Behind the small motor in a robot's wrist, a plate must carry the rear shaft bearing and the brake. The wrist's seat face is zero, with heights counted to the rear.

The wrist offers a Ø38.04 bore in front of zero and a Ø48.5 room behind it. Four M2.5 threads, 6 deep, lie on Ø43, at 45° to the axes. The bearing, 8x16x5, occupies −1.5 to 3.5, with a 0.3 shim behind it; its outer ring has to slide. The motor's winding ends at −0.5, between Ø24 and Ø33, and needs 1.5 of air.

The brake, Ø47, bolts on at 5 through the same four threads and reacts 0.2 N m. Its Ø10 hub turns on the axis from 4 rearward. 120 a year.

The loads are tiny, so accuracy and length decide. I turn the shield from 6061 and drill the four holes.

It is a Ø48 disc, 5 mm thick, with a Ø38 spigot 1.5 high that centres it in the wrist's own bore. The bearing seat is Ø16.02, so the outer ring can slide, and 5.3 deep for bearing and shim. A lip 1.2 mm thick behind it holds the shim. The lip's Ø13 hole clears the brake's hub by 1.5 mm all round.

The winding would come too close to a plain disc. I turn a ring groove, Ø21 to Ø36, down to 1 mm behind the seat face, which gives the 1.5 mm of air. It leaves 4 mm of plate and a 2.5 mm wall round the bearing.

Four Ø2.9 holes let long screws clamp brake and shield together.

The model, in CadQuery:

```python
"""J6 end shield. Here z runs forward from the middle of the wrist: the wrist's seat face lies at z = -35, and the brake's at -40."""

import cadquery as cq

SLIDE = 0.02
CLEAR = {2: 2.4, 2.5: 2.9, 3: 3.4, 4: 4.5, 5: 5.5, 6: 6.6, 10: 11}
J6_STATOR, J6_STACK, J6_TURNS, J6_SHIELD = -18, 13, 3.5, -35
SHIM = 0.3  # behind each input shaft's rear bearing, whose outer ring slides; picked from 0.1 to 0.5 for an end play of 0.03
TURNS_GAP = 1.5

J6_SHIELD_D = 48
J6_CIRCLE = 43
J6_STATOR_D = 38

J6_BRAKE = J6_SHIELD - 5

# flange and stator spigot
shield = (
    cq.Workplane("XY", origin=(0, 0, J6_BRAKE))
    .circle(J6_SHIELD_D / 2)
    .extrude(J6_SHIELD - J6_BRAKE)
    .edges("%CIRCLE")
    .chamfer(0.3)
    .faces(">Z")
    .workplane()
    .circle(J6_STATOR_D / 2)
    .extrude(1.5)
    .faces(">Z")
    .edges()
    .chamfer(0.4)
)

# bearing seat and shaft bore
shield = (
    shield.faces(">Z")
    .workplane()
    .cboreHole(2 * 6.5, 16 + SLIDE, 1.5 + 3.5 + SHIM)
    .faces(">Z")
    .edges(cq.selectors.RadiusNthSelector(0))
    .chamfer(0.3)
    .faces("<Z")
    .edges(cq.selectors.RadiusNthSelector(0))
    .chamfer(0.3)
)

# winding room
shield = (
    shield.faces(">Z")
    .workplane()
    .circle((28.5 + 7.5) / 2)
    .circle((28.5 - 7.5) / 2)
    .cutBlind(-(J6_SHIELD + 1.5 - (J6_STATOR - J6_STACK - J6_TURNS - TURNS_GAP)))
)

# screws
result = (
    shield.faces("<Z")
    .workplane()
    .polarArray(J6_CIRCLE / 2, 45, 360, 4)
    .hole(CLEAR[2.5])
)
```
